A magnetic gasket runs round the back of a fridge door. This is the strip for its top and bottom sides. Uprights of the same section are welded to its ends at 45°, so whatever the uprights need, this strip shares.

Datum: the door's outer edge and back face.
- Groove in the door, 11 mm from the edge: mouth 3 mm wide and 2 mm deep, then a room 7 mm wide and 3 mm deep.
- The cabinet's steel face is 9 mm behind the door when shut. It is free of other parts up to 25 mm from the edge.
- Magnet strip to be held: 9 x 3 mm.
- The door is 590 mm wide. It turns on an upright axis 11 mm from its side edge and 27 mm in front of the steel, so the hinge-side upright slides as it closes.
- The closer is weak: drag must stay low.
- 4 to 30 °C, damp; 6,000 a year.

The gasket must be soft, weldable at the corners and constant in section, so it is extruded in TPE and mitred.

A barb 5.6 mm wide snaps through the 3 mm mouth. A sole 16 mm wide lies on the door and covers the groove. From it, two folds only 0.6 mm thick lead to a closed pocket for the magnet. Thin folds let the magnet move to the steel and keep the drag down. Free height is 10.2 mm against the 9 mm gap, a squeeze of 1.2 mm as drawn.

The hinge side sets the pocket's place. Centred over the groove, its inner edge would meet the steel at 11°, almost sideways, and could roll over. Leaning 4 mm inboard, it comes in at atan(9.1 / 27) = 19° and slides home. It then ends 20 mm from the door's edge, still on free steel.

On the side away from the hinge, the seal relies on the magnet's cling more than on squeeze.

The model, in CadQuery:

```python
"""Gasket rail.

x runs along the rail and z inboard from the door's outer edge.
y runs backwards from the door's front face, so the brief's back face lies at y = 32."""

import math

import cadquery as cq

DOOR_W = 590
DOOR_T = 32
DOOR_Y = 6
FACE_Y = 47
CORE_WALL = 2
GASKET_Z, GASKET_W, GASKET_WALL, SQUEEZE = 11, 16, 0.6, 1.2
GASKET_Y = FACE_Y - DOOR_Y + SQUEEZE
GASKET_WAIST, MAGNET_SIZE, MAGNET_Z = 7, (3, 9), GASKET_Z + 4
MAGNET_Y = GASKET_Y - GASKET_WALL - MAGNET_SIZE[0] / 2


def section_plane(length, y=0, z=0):
    """The plane of the section at the rail's low end, with its origin at y, z."""
    return cq.Workplane("YZ", origin=(-length / 2, y, z))


def fold(length, start, waist, end, t, radius):
    """A strip of thickness t along two lines, with a rounded bend at the waist."""
    a, b, c = cq.Vector(*start), cq.Vector(*waist), cq.Vector(*end)
    u, v = (b - a).normalized(), (c - b).normalized()
    side_u, side_v = cq.Vector(-u.y, u.x) * (t / 2), cq.Vector(-v.y, v.x) * (t / 2)
    setback = radius * math.tan(u.getAngle(v) / 2)
    p, q = b - u * setback, b + v * setback

    def xy(point):
        return point.x, point.y

    return (
        section_plane(length)
        .moveTo(*xy(a + side_u))
        .lineTo(*xy(p + side_u))
        .tangentArcPoint(xy(q + side_v), relative=False)
        .lineTo(*xy(c + side_v))
        .lineTo(*xy(c - side_v))
        .lineTo(*xy(q - side_v))
        .tangentArcPoint(xy(p - side_u), relative=False)
        .lineTo(*xy(a - side_u))
        .close()
        .extrude(length)
    )


def gasket(length):
    """A dart for the door's groove, two soft folds and a pocket for the magnet, drawn unsqueezed.
    The pocket leans inboard of the pivot on shallow folds, so that at the hinge it slides home and doesn't roll over"""
    t, edge, sole = GASKET_WALL, GASKET_W / 2, DOOR_T + 1
    pocket_y, pocket_z = MAGNET_Y - MAGNET_SIZE[0] / 2 - t, MAGNET_SIZE[1] / 2 + t

    # sole, neck and dart
    half = [
        (sole, edge),
        (DOOR_T, edge),
        (DOOR_T, 1.5),
        (DOOR_T - CORE_WALL, 1.5),
        (DOOR_T - 2, 2.8),
        (DOOR_T - 4.5, 0.8),
    ]
    body = (
        section_plane(length, z=GASKET_Z)
        .polyline(half + [(y, -z) for y, z in reversed(half)])
        .close()
        .extrude(length)
    )

    # magnet pocket
    pocket = (
        section_plane(length, MAGNET_Y, MAGNET_Z)
        .rect(MAGNET_SIZE[0] + 2 * t, 2 * pocket_z)
        .extrude(length)
        .edges("|X")
        .fillet(t / 2)
    )
    magnet = section_plane(length, MAGNET_Y, MAGNET_Z).rect(*MAGNET_SIZE).extrude(length)

    for s in (-1, 1):
        body = body.union(
            fold(
                length,
                (sole - t / 2, GASKET_Z + s * (edge - t)),
                ((sole + pocket_y) / 2, GASKET_Z + s * GASKET_WAIST / 2),
                (pocket_y + t / 2, MAGNET_Z + s * (pocket_z - t)),
                t,
                radius=1,
            )
        )
    return body.union(pocket).cut(magnet)


length = DOOR_W

# 45 degree mitres at both ends
mitres = (
    cq.Workplane("XZ")
    .polyline([(-length / 2, 0), (length / 2, 0), (0, length / 2)])
    .close()
    .extrude(-FACE_Y)
)

result = gasket(length).intersect(mitres)
```
